This part is the pressure chamber and mounting block of a small pneumatic gripper: 8 bar, millions of strokes, 500 a year. All positions are from its mounting face.

- Host: centring recess 17 H9 × 2; two M4 threads 33 apart; 3 mm dowel hole 16.5 off centre, square to them.
- Head, 40 mm square, meets the body at 27.5. Its 24.94 mm spigot enters 5 mm and carries an O-ring. It has four M4 threads on a 30 mm square and a 3 mm dowel standing out 4 mm, 16.5 off centre.
- Piston for a 25 H7 bore, with an O-ring. Jaws shut, its 24.7 mm land starts at 6.5, with a 12 mm boss behind it back to 5.0. Its front is at 15.5. It moves 5 mm forward.
- Two M5 air ports on one side, one for each end of the piston.
- Switch holder: two M3 threads at 12 and 19 on the centre line of a neighbouring side.

The O-ring rubs on this bore for millions of strokes, so I mill the body from aluminium 6061-T6 square bar, hone the bore and hard anodise it.

The body is 40 mm square, matching the head. A blind bore 22.8 mm deep needs no rear cap and leaves 0.3 mm behind the piston. The floor is 4.7 mm, or 2.7 mm behind the recess: 0.75 × 0.8 × (12.5/2.7)² = 13 MPa at 8 bar.

The ports are at 6 and 21.5 mm, so one is centred ahead of the piston and the other behind its land. They are 7.5 mm off the axis, where the bore wall is 10 mm deep. The M5 drill reaches about 8.6 mm and would break through a 7.5 mm wall. A 2 mm passage goes on into the bore.

The bore's mouth has a 30° ramp, 1 mm long, so both O-rings pass the mouth uncut. The piston's O-ring then crosses the front port's passage, whose edge in the bore could cut it if left sharp. I round that edge to 0.3 mm from inside the bore, before honing. Four clearance holes, counterbored from the rear, take the screws into the head. The joint's dowel hole is 3.1 mm: the spigot centres, and the dowel only stops rotation.

CAD program (CadQuery, mm):

```python
"""Cylinder body. Origin: middle of the mounting face."""

from math import radians, tan
import cadquery as cq

EDGE = 0.3  # broken edges and small lead-ins
FINE_EDGE = 0.2  # mouths of threads
SEAL_LEAD, SEAL_LEAD_ANGLE = 1, 30  # ramp that an O-ring passes
DRILL_POINT = 140
M3, M4, M5 = 3, 4, 5
PITCH = {M3: 0.5, M4: 0.7, M5: 0.8}
CLEARANCE_D = {M3: 3.4, M4: 4.5, M5: 5.5}
TAP_LEAD, RUN_OUT = 2, 1.5  # pitches that a tap goes past the full thread, and its drill past the tap
BODY_W, BODY_L = 40, 27.5
BORE_D = 25  # H7, honed to Ra 0.2 and hard anodised
PORT_Y, PORT_Z = -7.5, (6, 21.5)  # M5 air ports to ISO 16030: the rear one opens, the front one closes
PORT_DEPTH, PASSAGE_D, PASSAGE_L = 5, 2, 11.5
PASSAGE_R = 0.3  # on the front passage's edge in the bore, which the piston's O-ring crosses; rounded before honing
SENSOR_Z = (12, 19)
SENSOR_DEPTH = 4  # tapped M3 for the sensor holder, which is sold apart
BOLT_PITCH, BOLT_SINK_D, BOLT_SINK = 30, 7.5, 4.5
RECESS_D, RECESS_L = 17, 2  # 17 H9 centring recess of the mounting face
MOUNT_PITCH, MOUNT_DEPTH = 33, 7  # two M4 in the mounting face
DOWEL_D = 3
DOWEL_X = -16.5
DOWEL_DEPTH = 4.5
DOWEL_SLIP_D = 3.1  # in the joint the spigot centres and the dowel only clocks
SPIGOT_L = 5
STROKE, END_GAP = 5, 0.3  # the gap is left behind the piston when the jaws are shut
LAND_L = 5
BOSS_L = 1.5
MAGNET_L = 4
BUMPER_L = 2
SEAL_RAMP = SEAL_LEAD * tan(radians(SEAL_LEAD_ANGLE))
PISTON_L = MAGNET_L + LAND_L + BOSS_L
BORE_L = SPIGOT_L + STROKE + BUMPER_L + PISTON_L + END_GAP


def point_length(d):
    """Height of a drill's cone."""
    return d / 2 / tan(radians(DRILL_POINT / 2))


def tap_depth(thread, depth):
    """How deep the tap's tip goes to leave that depth of full thread."""
    return depth + TAP_LEAD * PITCH[thread]


def tap_drill(thread, depth):
    """Diameter and full depth of the drill for a blind thread."""
    return thread - PITCH[thread], tap_depth(thread, depth) + RUN_OUT * PITCH[thread]


def drilled(d, depth, edge, drill_d, drill_depth):
    """Cutter for cutEach: a hole with a chamfered mouth, over a blind one that ends in the drill's point."""
    cutter = (
        cq.Workplane("XZ")
        .polyline([
            (0, 0),
            (d / 2 + edge, 0),
            (d / 2, -edge),
            (d / 2, -depth),
            (drill_d / 2, -depth),
            (drill_d / 2, -drill_depth),
            (0, -drill_depth - point_length(drill_d)),
        ])
        .close()
        .revolve(360, (0, 0, 0), (0, 1, 0))
        .val()
    )
    return lambda loc: cutter.moved(loc)


def tapped(thread, depth):
    """Blind tapped holes."""
    return drilled(thread, tap_depth(thread, depth), FINE_EDGE, *tap_drill(thread, depth))


def dowel_drill(depth):
    """Diameter and full depth of the drill for a reamed dowel hole."""
    return DOWEL_D - 0.2, depth + 1


def dowel_hole(d, depth):
    return drilled(d, depth, EDGE, *dowel_drill(depth))


front = cq.Workplane("XY", origin=(0, 0, BODY_L))
mounting = cq.Workplane(cq.Plane(origin=(0, 0, 0), xDir=(1, 0, 0), normal=(0, 0, -1)))
port_side = cq.Workplane("YZ", origin=(BODY_W / 2, 0, 0))
sensor_side = cq.Workplane("ZX", origin=(0, BODY_W / 2, 0))

body = (
    cq.Workplane("XY")
    .box(BODY_W, BODY_W, BODY_L, centered=(True, True, False))
    .edges("|Z")
    .chamfer(EDGE)
    .faces("|Z")
    .edges()
    .chamfer(EDGE)
)

# blind bore
bore = (
    cq.Workplane("XZ", origin=(0, 0, BODY_L))
    .polyline([
        (0, 0),
        (BORE_D / 2 + SEAL_RAMP, 0),
        (BORE_D / 2, -SEAL_LEAD),
        (BORE_D / 2, -BORE_L),
        (0, -BORE_L),
    ])
    .close()
    .revolve(360, (0, 0, 0), (0, 1, 0))
)
body = body.cut(bore)
body = (
    body.copyWorkplane(front)
    .pushPoints([(DOWEL_X, 0)])
    .cutEach(dowel_hole(DOWEL_SLIP_D, DOWEL_DEPTH), True)
)

# mounting face
body = (
    body.copyWorkplane(mounting)
    .pushPoints([(0, 0)])
    .hole(RECESS_D, RECESS_L)
    .copyWorkplane(mounting)
    .rarray(BOLT_PITCH, BOLT_PITCH, 2, 2)
    .cboreHole(CLEARANCE_D[M4], BOLT_SINK_D, BOLT_SINK)
    .faces("<Z")
    .edges("%CIRCLE")
    .chamfer(EDGE)
)
body = (
    body.copyWorkplane(mounting)
    .pushPoints([(DOWEL_X, 0)])
    .cutEach(dowel_hole(DOWEL_D, DOWEL_DEPTH), True)
    .copyWorkplane(mounting)
    .pushPoints([(0, -MOUNT_PITCH / 2), (0, MOUNT_PITCH / 2)])
    .cutEach(tapped(M4, MOUNT_DEPTH), True)
)

# air ports
ports = [(PORT_Y, z) for z in PORT_Z]
body = (
    body.copyWorkplane(port_side)
    .pushPoints(ports)
    .cutEach(tapped(M5, PORT_DEPTH), True)
    .copyWorkplane(port_side)
    .pushPoints(ports)
    .hole(PASSAGE_D, PASSAGE_L)
)
body = body.edges("%BSPLINE").edges(">Z").fillet(PASSAGE_R)  # where the front passage meets the bore

# sensor holder
body = (
    body.copyWorkplane(sensor_side)
    .pushPoints([(z, 0) for z in SENSOR_Z])
    .cutEach(tapped(M3, SENSOR_DEPTH), True)
)

result = body
```
